Needed: the closing element of a steam valve, 4,000 a year. Its metal spindle ends in a flat face of 7.1 mm diameter with a round cup, 5.5 mm wide and 4 mm deep, that holds this part. The spindle turns as it closes and lifts 2.25 mm to open. Opposite, a brass floor has a seat that narrows from 5.4 mm at the floor to a 3 mm orifice, at 59 degrees to the axis. With the valve shut, the spindle's face stands 1 mm above that floor. Steam reaches 140 °C and 2.6 bar, and during brewing the shut valve holds back water at up to 12 bar. A hard twist on the knob presses the part down with up to 840 N, and the spindle's face must never touch the floor, even after wear.

Metal on metal would score the seat as the spindle turns, so I use a plastic that stands steam: PPSU, turned from rod.

The cone has the seat's own angle, 59 degrees a side. It therefore bears on the whole ring between 3 and 5.4 mm, 15.8 mm². Even so, 840 N makes 53 MPa, which is high for a hot plastic; marking and life need a test.

The shank is 5.54 mm in diameter, a 0.04 mm press fit. It fills the cup to its floor, so the metal backs the cone over all but the 0.3 mm chamfer round the shank's end. Its 4 mm length exceeds the 2.25 mm stroke: if the cone ever sticks to the seat, it can't leave the cup.

Almost 1 mm of plain cylinder stands between spindle and cone. That is the wear the tip can take before metal meets metal.

The model, in CadQuery:

```python
"""Spindle tip. z = 0 is the spindle's face, and the cone points down.
VALVE_SEAT and SPINDLE_TIP are the heights of the floor and of that face in the shut valve."""

from math import radians, tan
import cadquery as cq

SEAT_ANGLE = 59  # degrees a side: the valve's seat
VALVE_SEAT = -36
SPINDLE_TIP = -35
VALVE_SEAT_D, SHANK_D, SHANK_L = 5.4, 5.5, 4  # rim of the seat; the spindle's cup, which the tip fills to its floor
CONE_D = SHANK_D + 0.04  # pressed in


def turned(*points):
    """The (radius, z) outline revolved about z."""
    return cq.Workplane("XZ").polyline(points).close().revolve(360, (0, 0, 0), (0, 1, 0))


def funnel(wide, narrow, z, angle):
    """Outline points of a cone that narrows downward from z."""
    return [(wide / 2, z), (narrow / 2, z - (wide - narrow) / 2 / tan(radians(angle)))]


shank, rim = CONE_D / 2, VALVE_SEAT - SPINDLE_TIP + (CONE_D - VALVE_SEAT_D) / 2 / tan(radians(SEAT_ANGLE))
cone = funnel(CONE_D, 2, rim, SEAT_ANGLE)
tip = turned((0, SHANK_L), (shank - 0.3, SHANK_L), (shank, SHANK_L - 0.6), *cone, (0, cone[1][1]))

result = tip
```
